Design the outer iron of a small solenoid: it returns the flux around the coil and holds the coil down. 1,500 a year, indoors, outside the gas.

Datum: top of the steel washer under the coil, on the axis. The washer is 31.2 mm in diameter.

- Coil bobbin: 28.9 mm in diameter, 25.3 mm high, with a 17 x 1 O-ring on top that should be squeezed about 20%.
- On one side a lug 5.6 mm wide and 1.25 mm high leaves the bobbin at the bottom, with two thin wires just above it.
- Pole: 16 mm in diameter up to 25.9 mm, then a 7.92 mm stem to 27.7 mm, then an M6 stud with a 3 mm nut. The nut clamps this piece to the washer with about 830 N.
- The armature's narrowest iron is 82 mm².
- A cover's walls are 16 mm from the axis, but 20.5 mm on the lug's side, its ceiling at 31.85 mm.

Between the bobbin and the cover there is little more than 1.5 mm, so the wall is 1.0 mm: 29.2 mm inside, 31.2 mm outside. That still gives 95 mm² of iron, or 89 mm² at the slot, more than the armature's narrowest section. The clamping force compresses the wall to only 9 MPa.

The shape is a cup with its open end down, turned from soft free-cutting steel and zinc plated. Inside it is 26.1 mm high, which leaves 0.8 mm for the O-ring.

The top is 2.2 mm thick. Above the pole's 16 mm edge the flux crosses π × 16 × 2.2 = 110 mm². The 8 mm hole fits the stem with 0.04 mm all round, to keep that air gap small. The top ends at 28.3 mm, 0.6 mm above the stem, so the nut bears on the cup. There it bends the top: as a plate resting freely on the wall, the top sees about 2.1 × 830 / 2.2² = 360 MPa at the hole's edge. Soft steel that yields at 230 MPa may take a slight set there, but the top gives way only at about π / 2 × 230 × 2.2² = 1,750 N, twice the clamping force.

One milled slot, 6 mm wide and 5 mm high, lets out the lug and the wires.

The model, in FreeCAD:

```python
"""Yoke."""

import FreeCAD as App
import Part
from FreeCAD import Vector

STEM_D = 8
YOKE_D, YOKE_BORE, YOKE_H, YOKE_TOP = 31.2, 29.2, 28.3, 2.2
YOKE_SLOT = (6, 5)

part = Part.makeCylinder(YOKE_D / 2, YOKE_H)
top_edge = [e for e in part.Edges if abs(e.CenterOfMass.z - YOKE_H) < 1e-6]
part = part.makeChamfer(0.5, top_edge)

bore = Part.makeCylinder(YOKE_BORE / 2, YOKE_H - YOKE_TOP)
stem_hole = Part.makeCylinder(STEM_D / 2, YOKE_H + 1)
part = part.cut(bore).cut(stem_hole)

# for the bobbin's lug
width, height = YOKE_SLOT
r = width / 2
sides = Part.makePolygon([
    Vector(0, -r, height - r),
    Vector(0, -r, -height),
    Vector(0, r, -height),
    Vector(0, r, height - r),
])
arc = Part.Arc(
    Vector(0, r, height - r),
    Vector(0, 0, height),
    Vector(0, -r, height - r),
).toShape()
slot = Part.Face(Part.Wire(sides.Edges + [arc])).extrude(Vector(-YOKE_D, 0, 0))

result = part.cut(slot).removeSplitter()
Part.show(result)
```
